Above the housing of a withdrawable circuit breaker, the cubicle's front opening would leave a way in to the high-voltage side. This part shuts it.

- Datum: the roof's top surface, the middle of the truck, and the plane of the side barriers' rear faces.
- The opening is 650 mm wide and ends 137 mm above the roof. The part passes through it with the truck. No gap may admit a 12 mm finger.
- The housing is 590 mm wide. Its roof has M5 threads at x = 0 and ±198, 14 mm behind the plane.
- Side barriers, 1.5 mm sheet, lie against the part's front. They have M6 holes at x = ±299, 18 and 112 mm up.
- A control plug's lever turns 2.5 mm in front of the plane.
- 1,200 a year, without large dies.

With 137 mm to close and a 12 mm finger to keep out, I make the shield 129 mm high and 632 wide. That leaves 8 mm on top and 9 at each side, so the truck still rolls through freely.

It is one piece of 1.5 mm DC01 with two bends, cut by laser, folded on the brake and powder-coated. The foot, 23 mm deep, lies on the roof and leaves no slit there. The upper edge is folded into a 30 mm lip, which keeps the long sheet straight and turns its raw edge away from the operator.

Foot and lip both point to the rear. In front there are only 2.5 mm to the plug's lever, so a fold on that side would block it.

The foot ends at x = ±295, where the housing ends. Three 5.5 mm holes match the roof's threads, and four of 6.6 mm match the barriers, which then brace the shield's ends.

CAD program (build123d, mm):

```python
"""Top shield, drawn in the truck's coordinates: the roof's top is z = 507, the plane of the barriers' rear faces is y = 245, and the operator stands at +y."""

from build123d import *

SIDES = (-1, 1)
SIDE_X = 295
PANEL_T = 1.5
ROOF_Z = 507
BARRIER_Y = 245
SHIELD_X, SHIELD_Z, SHIELD_FOOT_Y, SHIELD_LIP_Y, SHIELD_SCREW_X, SHIELD_SCREW_Z = 316, 636, 222, 215, 299, (525, 619)
SHIELD_FOOT_SCREWS = [(x, 231) for x in (-198, 0, 198)]
CUT = Mode.SUBTRACT
CLEAR = {3: 3.4, 4: 4.5, 5: 5.5, 6: 6.6, 8: 9, 10: 11, 12: 13}  # ISO 273


def outline(*corners):
    """A closed sketch through corners (u, v), or (u, v, fillet radius)."""
    area = sum(a[0] * b[1] - b[0] * a[1] for a, b in zip(corners, corners[1:] + corners[:1]))
    with BuildSketch() as sketch:
        Polygon(*[c[:2] for c in (corners if area > 0 else corners[::-1])], align=None)
        for u, v, radius in (c for c in corners if len(c) > 2):
            fillet(sketch.vertices().sort_by_distance((u, v, 0))[0], radius)
    return sketch.sketch


def rectangle(u0, u1, v0, v1, radius=0):
    return outline(*[(u, v, radius) if radius else (u, v) for u, v in ((u0, v0), (u1, v0), (u1, v1), (u0, v1))])


def circles(d, *centres):
    with BuildSketch() as sketch:
        with Locations(*(centres or [(0, 0)])):
            Circle(d / 2)
    return sketch.sketch


def folded(t, *line, radius=None):
    """The section of a bent sheet whose metal lies to the left of the line. The inside radius is t unless given."""
    radius = radius or t
    ways = [(Vector(b) - Vector(a)).normalized() for a, b in zip(line, line[1:])]
    near, far = [], []
    for point, before, after in zip(line, ways[:1] + ways, ways + ways[-1:]):
        mitre = (before + after) * (t / (1 + before.dot(after)))
        bend = before.cross(after).Z
        radii = [(), ()] if abs(bend) < 1e-6 else [(radius + t,), (radius,)][:: 1 if bend > 0 else -1]
        near.append((*point, *radii[0]))
        far.append((point[0] - mitre.Y, point[1] + mitre.X, *radii[1]))
    return outline(*near, *far[::-1])


def pad(sketch, axis, start, end, mode=Mode.ADD):
    """Extrudes a sketch along an axis. Its u, v are y, z for X; x, z for Y; x, y for Z."""
    plane, way = {"X": (Plane.YZ.offset(start), (1, 0, 0)), "Y": (Plane.XZ.offset(-start), (0, 1, 0)), "Z": (Plane.XY.offset(start), (0, 0, 1))}[axis]
    extrude(plane.location * sketch, amount=end - start, dir=way, mode=mode)


def drill(d, axis, start, end, *centres):
    pad(circles(d, *centres), axis, start, end, CUT)


with BuildPart() as p:
    pad(folded(PANEL_T, (SHIELD_FOOT_Y, ROOF_Z), (BARRIER_Y, ROOF_Z), (BARRIER_Y, SHIELD_Z), (SHIELD_LIP_Y, SHIELD_Z)), "X", -SHIELD_X, SHIELD_X)
    for s in SIDES:
        pad(rectangle(s * SIDE_X, s * SHIELD_X, ROOF_Z, ROOF_Z + 4), "Y", SHIELD_FOOT_Y, BARRIER_Y, CUT)
    drill(CLEAR[6], "Y", BARRIER_Y - PANEL_T, BARRIER_Y, *[(s * SHIELD_SCREW_X, z) for s in SIDES for z in SHIELD_SCREW_Z])
    drill(CLEAR[5], "Z", ROOF_Z, ROOF_Z + PANEL_T, *SHIELD_FOOT_SCREWS)

result = p.part
```
